Needed: the upper half of the hard core in a cat toy's plush mouse, 100,000 a year. It closes the core over a carrying arm and a cloth tail, and gives the mouse its eyes. Heights are from the joint plane; x points to the nose, with x = 0 at the arm.

- Lower half: outline of radius 10 mm about x = −10 and radius 2 mm about x = 27, joined by a tangent arc. A 2.5 mm dowel at x = −12 rises to 4.5 mm. A round nose, 4 mm across, lies on the joint from x = 24.5 forward. The two halves are cemented rim to rim.
- Arm: 8 × 2 mm, centred on the joint, ending 8.6 mm past the mouse's axis, with a 3 mm peg up to 6 mm.
- Tail: 2 mm cloth, 6 mm wide at the rear, with a 10 mm eye round the dowel, centred on the joint.
- Plush 3 mm thick covers the outside. The eyes must show and withstand a 90 N pull.

The eyes decide the outside of this piece. They are 3 mm studs, injection moulded with the ABS core at x = 17, 3.2 mm either side of the middle, with domed ends at height 9.3 mm. That is about 0.8 mm above the plush. ABS carries 90 N straight out (13 MPa), but sideways a plain 3 mm stud would yield near 45 × 2.4 / 3.9 = 28 N, less than a third of the target; only its last millimetre can be gripped. A cat can swallow an eye that snaps off, so under the pile each stud widens to 5 mm at the core. Any further from the middle, that root would overhang the core's flank. At the core the stud holds to about 45 × 11.6 / 3.9 = 134 N, and at its weakest, where the cone is 3.3 mm thick, to 45 × 3.6 / 1.4 = 116 N. So thick a root may shrink hollow, but a 2 mm void in its middle costs only 3% of its strength. The plush's designer is asked for a knit that opens to 5 mm round each root.

Under each eye a 4 mm stem runs down inside to the joint and merges with the flank, so that the wall under the root doesn't take the sideways pull by bending alone. The first mouldings should be pulled sideways too, because the 1.2 mm wall round the stems still bends, and these sums leave it out.

Inside, the wall is 1.2 mm. One boss takes the arm's peg in a 3.3 mm bore. A second, with a 2.8 mm bore, receives the dowel. Its face stands 1 mm above the joint, right on top of the cloth, so the tail's eye cannot climb off the dowel. Notches in the rim let the arm through both flanks and the tail out at the rear, where the cloth is pinched.

The snout is cut off at x = 26 and bored 4.15 mm wide, so that this half sits over the nose's root without splitting the nose.

The model, in CadQuery:

```python
"""Mouse core back."""

from math import atan2, cos, radians, sin, sqrt, tan
import cadquery as cq

SHUT_OFF_DRAFT = 3
DRAFT = 1
BORE_DRAFT = 0.6
RIB_DRAFT = 0.5
ROOT_R = 0.4  # at the blind ends of the bores
LEAD_IN = 0.4
ARM_T = 2
ARM_W = 8
RUMP_X = -10
RUMP_R = 10
SNOUT_X = 27
SNOUT_R = 2
CORE_T = 1.2
PEG_BORE = 3.3
PEG_BORE_Z = 8
PEG_BOSS_D = 5.4
NOTCH_PLAY = 0.3  # round the arm, so that the halves seat on their rims alone
DOWEL_X = -12
DOWEL_BORE = 2.8
DOWEL_BOSS_D = 4.8
TAIL_T = 2
TAIL_W = 6
TAIL_PINCH = 0.4
EYE_D = 3
EYES_AT = ((17, 3.2), (17, -3.2))
EYE_Z = 9.3
EYE_NECK_Z = 7.9  # from here down the eye widens, hidden by the pile
EYE_ROOT_D = 5  # a plain 3 mm stud would snap off sideways
EYE_ROOT_Z = 5.5
EYE_STEM_D = 4  # inside, at the joint
NOSE_D = 4
CHEEK_X = 26  # the core's back ends here, round the nose's root
FLANK_R = ((SNOUT_X - RUMP_X) ** 2 + RUMP_R ** 2 - SNOUT_R ** 2) / (2 * (RUMP_R - SNOUT_R))


def lean(height, angle):
    """How far a drafted face moves sideways over a height."""
    return abs(height) * tan(radians(angle))


def turned(*corners):
    """A solid of revolution about z, from the (r, z) corners of its half section, rounded where a corner is (r, z, radius)."""
    points = [cq.Vector(*corner[:2]) for corner in corners]
    section = cq.Sketch().face(cq.Wire.makePolygon(points, close=True))
    for r, z, *radius in corners:
        if radius:
            corner = cq.selectors.NearestToPointSelector((r, z, 0))
            section = section.reset().vertices(corner).fillet(*radius).reset()
    return cq.Workplane("XZ").placeSketch(section).revolve(360, (0, 0), (0, 1))


def flank(x):
    """Radius of the mouse at x."""
    return sqrt(FLANK_R ** 2 - (x - RUMP_X) ** 2) - FLANK_R + RUMP_R


def mouse_half(grow):
    """The upper half of the mouse's body as a solid, grow outside its core."""
    angle, snout_r = atan2(FLANK_R - RUMP_R, SNOUT_X - RUMP_X), SNOUT_R + grow
    cheek = (SNOUT_X + snout_r * cos(angle), snout_r * sin(angle))
    rear, haunch, tip = (RUMP_X - RUMP_R - grow, 0), (RUMP_X, RUMP_R + grow), (SNOUT_X + snout_r, 0)
    return (
        cq.Workplane("XY")
        .moveTo(*rear)
        .radiusArc(haunch, RUMP_R + grow)
        .radiusArc(cheek, FLANK_R + grow)
        .radiusArc(tip, snout_r)
        .close()
        .revolve(180, (0, 0), (1, 0))
    )


def notch_section(width, height):
    """Corners of a notch that stands on the joint and narrows upwards."""
    foot, top = width / 2, width / 2 - lean(height, SHUT_OFF_DRAFT)
    return [(-foot, 0), (foot, 0), (top, height), (-top, height)]


def core_notches(reach):
    """Slots in the rim of a core half: for the tail, and for the arm on both sides, so that the mouse cannot twist."""
    arm = (
        cq.Workplane("XZ")
        .polyline(notch_section(ARM_W + 2 * NOTCH_PLAY, (ARM_T + NOTCH_PLAY) / 2))
        .close()
        .extrude(reach, both=True)
    )
    tail = (
        cq.Workplane("YZ", origin=(RUMP_X, 0, 0))
        .polyline(notch_section(TAIL_W + NOTCH_PLAY, (TAIL_T - TAIL_PINCH) / 2))
        .close()
        .extrude(-reach)
    )
    return arm.union(tail)


def core_half(outside):
    """A half of the mouse's core, hollowed, with the boss for the arm's peg"""
    room, notches = mouse_half(-CORE_T), core_notches(2 * RUMP_R)
    boss_r, boss_z, boss_top, bore_r = PEG_BOSS_D / 2, ARM_T / 2 + NOTCH_PLAY, flank(0) - CORE_T / 2, PEG_BORE / 2
    peg_boss = turned((bore_r + LEAD_IN / 2, boss_z), (boss_r, boss_z), (boss_r + lean(boss_top, DRAFT), boss_top), (0, boss_top),
                      (0, PEG_BORE_Z), (bore_r - lean(PEG_BORE_Z - boss_z, BORE_DRAFT), PEG_BORE_Z, ROOT_R), (bore_r, boss_z + LEAD_IN))
    return outside.cut(room).union(peg_boss).cut(notches)


eye_r, root_r, stem_r = EYE_D / 2, EYE_ROOT_D / 2, EYE_STEM_D / 2
eye = turned((0, 0), (root_r, 0), (root_r - lean(EYE_ROOT_Z, RIB_DRAFT), EYE_ROOT_Z), (eye_r, EYE_NECK_Z),
             (eye_r - lean(EYE_Z - EYE_NECK_Z, RIB_DRAFT), EYE_Z, eye_r - ROOT_R / 2), (0, EYE_Z))
stem = turned((0, 0), (stem_r, 0), (stem_r + lean(EYE_ROOT_Z, DRAFT), EYE_ROOT_Z), (0, EYE_ROOT_Z))
head = mouse_half(0)
for x, y in EYES_AT:
    head = head.union(eye.translate((x, y, 0)))

limit, boss_r, bore_r = mouse_half(-CORE_T / 2), DOWEL_BOSS_D / 2, DOWEL_BORE / 2
boss_z, bore_z = TAIL_T / 2, flank(DOWEL_X) - CORE_T - ROOT_R
blank = turned((bore_r + LEAD_IN / 2, boss_z), (boss_r, boss_z), (boss_r + lean(RUMP_R, DRAFT), RUMP_R), (0, RUMP_R),
               (0, bore_z), (bore_r - lean(bore_z - boss_z, BORE_DRAFT), bore_z, ROOT_R), (bore_r, boss_z + LEAD_IN))
# Socket for the belly's dowel, trimmed to the middle of the wall; it keeps the tail's eye on the dowel
socket = blank.translate((DOWEL_X, 0, 0)).intersect(limit)
back = core_half(head).union(socket)
# Stems that lead a sideways pull on the eyes down into the flanks
for x, y in EYES_AT:
    back = back.union(stem.translate((x, y, 0)))
# Seat for the nose's root
cheek_plane = cq.Workplane("YZ", origin=(CHEEK_X, 0, 0))
back = back.cut(cheek_plane.rect(4 * RUMP_R, 4 * RUMP_R).extrude(RUMP_R))
back = back.cut(cheek_plane.circle((NOSE_D + NOTCH_PLAY / 2) / 2).extrude(-NOSE_D))

result = back
```
